- Two of these, end to end, form the straight seat for one guide rail on a welded steel mast. Four per machine, 120 a year.
- Datum: the rail's centre line. The rail is 28 mm wide and 2120 mm long, with M8 x 25 screws every 80 mm. Each screw reaches 11 mm below the rail. The pitch must run on across the joint between two pads.
- The rail is pushed sideways against a stop at 14 mm from its centre line.
- The guide block, 60 mm wide, runs with its underside 6 mm above the rail's seat.
- The mast's face is flat to 24 mm outside the rail's centre line. After welding it may be 2 mm out of true.
- Each block pulls or presses with up to 12 kN at a buffer stop.

A rail copies the surface under it, and a welded mast is not straight enough. The pad is therefore a sawn length of bright S235 flat, welded on first. Its seat and shoulder are milled on the weldment and ground level with the other pads. Stock of 18 mm leaves 3 mm above the finished shoulder for the mast's 2 mm error.

The finished seat is nominally 11.5 mm thick, for the screws' 11 mm of thread. Where the mast stands 2 mm proud, only 9.5 mm is left. The holes are therefore drilled and tapped M8 after welding, on through the mast's 8 mm wall, so that the tap runs out and no screw bottoms.

The shoulder stands 14 mm from the centre line and is 3.5 mm high. That gives the rail a firm side stop and still passes 2.5 mm under the block.

Each pad is 1040 mm long, which is 13 x 80 mm. The end holes lie 40 mm from the ends, so the pitch continues across the joint. The rail overhangs by 20 mm at each end. At 40 mm wide the pad stays on the mast's flat, with 4 mm left for the weld.

CAD program (build123d, mm):

```python
"""Mast rail pad."""

from build123d import *

RIGHT, BACK, UP = Vector(1, 0, 0), Vector(0, 1, 0), Vector(0, 0, 1)
DOWN = -UP
RAIL_W = 28
RAIL_PITCH = 80
PAD_W = 40
PAD_T = 11.5
MAST_PAD_L = 1040
SEAT_DEPTH = 3.5


def row(count, pitch, middle=0):
    return [middle + (k - (count - 1) / 2) * pitch for k in range(count)]


def rail_holes(length):
    return row(length // RAIL_PITCH, RAIL_PITCH)


def at(origin, z=UP, x=None):
    """A place whose z axis, and x axis if it matters, point as given."""
    return Plane(origin=origin, z_dir=z, x_dir=x if x is not None else RIGHT if z.X == 0 else BACK if z.Y == 0 else UP).location


def block(xs, ys, zs, mode=Mode.ADD):
    with Locations([tuple(sum(span) / 2 for span in (xs, ys, zs))]):
        Box(*(abs(b - a) for a, b in (xs, ys, zs)), mode=mode)


def boss(points, way, d, length, mode=Mode.ADD):
    with Locations([at(p, way) for p in points]):
        Cylinder(d / 2, length, align=(Align.CENTER, Align.CENTER, Align.MIN), mode=mode)


def drill(points, way, d, depth):
    boss(points, way, d, depth, Mode.SUBTRACT)


length = MAST_PAD_L

with BuildPart() as pad:
    block(row(2, length), row(2, PAD_W), (0, PAD_T))
    block(row(2, length), (RAIL_W / 2, PAD_W / 2), (PAD_T, PAD_T + SEAT_DEPTH))
    drill([(x, 0, PAD_T) for x in rail_holes(length)], DOWN, 8, PAD_T)

result = pad.part
```
